In a robot joint's built-in 230 V motor, the stator is glued into an aluminium housing with a bore of 85 mm, and something must set its depth and keep its rear winding away from the metal. The housing's end wall lies 8 mm behind the stator's iron. In that space the winding is 81 mm across and 5 mm long, so there is a ring of 2 mm between copper and housing. Assembly may push the stator home with 500 N, the copper may reach 100 °C, and 240 are needed a year.

One ring can do both jobs: its length is the stator's stop, and its wall is the insulation. It must be stiff along its axis, must not conduct and must stand 100 °C. Paper-phenolic tube does all three and is sold in thin walls.

The ring is 84 mm outside with a 1 mm wall, which leaves half a millimetre to the housing and half to the winding. It drops in freely and still bears on the stator's iron rim, outside the copper.

Sawn 8 mm long, it fills the space from end wall to iron. The assembly push gives 500 N / 261 mm² = 1.9 MPa, which is little for laminate.

It needs no fixing, since the glued stator shuts it in.

The model, in CadQuery:

```python
"""Large stator liner."""

import cadquery as cq

DEPTH, SEAT, STUB = 27.5, 21, 6
STUB_END = SEAT + DEPTH + STUB

STATOR, STACK, WALL = 85, 13, 77
TUBE_WALL = 1
STATOR_AT = STUB_END + 1.5


def liner_size():
    """The insulating ring round the rear end windings is the stator's shoulder, and keeps them 2 from the housing."""
    return STATOR - 1, WALL - STATOR_AT - STACK


def make_tube(d, length):
    return cq.Workplane("XY").circle(d / 2).circle(d / 2 - TUBE_WALL).extrude(length)


result = make_tube(*liner_size())
```
